A desktop 3D printer has a box frame with four uprights, each 20 mm square. This part ties two of them together across the machine. Twelve are needed a year.

- The uprights' inner faces are 350 mm apart.
- The two at the top also set the spacing of the tracks on which the print head's gantry runs, so those two must match closely.
- At the top corners, flat T-shaped tongues enter from each end, above and below: neck 5.9 mm wide and 1.8 mm deep, head 9 mm wide and reaching 4 mm deep.
- M4 slot nuts for a 6 mm slot must fit anywhere along it, for brackets, motors and covers added later.
- Worst load: a stalled belt motor may pull sideways with up to 190 N, about 35 mm from each end.
- Dry indoor use.

Fixings that may go anywhere along the length call for a slotted profile, so the rail is plain 20 x 20 extrusion in 6063-T6. It matches the uprights' faces and needs no holes.

The slot's mouth is 6.2 mm wide under lips 1.8 mm thick, and it opens to 11 mm behind them. The 5.9 mm neck slides in, and the 9 mm head catches under the lips.

The pull bends it little: 190 N x 35 mm = 6,650 N mm. With I of about 7,300 mm⁴, that is 9 MPa at the outer face.

The only work is a square saw cut at each end, to 350 mm. The two top rails are sawn as a pair against one stop. An equal error in both only changes the tracks' spacing, but a difference would make them run out of parallel.

The part in build123d (millimetres):

```python
"""Cross rail. The top two are sawn as a pair, since they space the gantry's tracks."""

import math
from functools import cache
from build123d import *

PROFILE, PROFILE_R, CORE = 20, 1.5, 4.2
SLOT, LIP, LIP_R = 6.2, 1.8, 0.4
CAVITY, CAVITY_DEPTH, SLOT_FLOOR, SLOT_DEPTH = 11, 3.4, 5.6, 6.1
HALF = PROFILE / 2
WIDTH = 390
CROSS_RAIL = WIDTH - 2 * PROFILE


@cache
def profile_section():
    side = [(SLOT / 2, 0), (SLOT / 2, LIP), (CAVITY / 2, LIP), (CAVITY / 2, CAVITY_DEPTH), (SLOT_FLOOR / 2, SLOT_DEPTH)]
    slot = [(HALF - deep, across) for across, deep in side] + [(HALF - deep, -across) for across, deep in side[::-1]]
    with BuildSketch() as section:
        RectangleRounded(PROFILE, PROFILE, PROFILE_R)
        Circle(CORE / 2, mode=Mode.SUBTRACT)
        with PolarLocations(0, 4):
            Polygon(*slot, align=None, mode=Mode.SUBTRACT)
        mouths = [v for v in section.vertices() if math.isclose(abs(v.X) + abs(v.Y), HALF + SLOT / 2) and math.isclose(abs(v.X * v.Y), HALF * SLOT / 2)]
        fillet(mouths, LIP_R)
    return section.sketch


length = CROSS_RAIL

section = profile_section()
with BuildPart() as bar:
    extrude(section, amount=length / 2, both=True)

result = bar.part
```
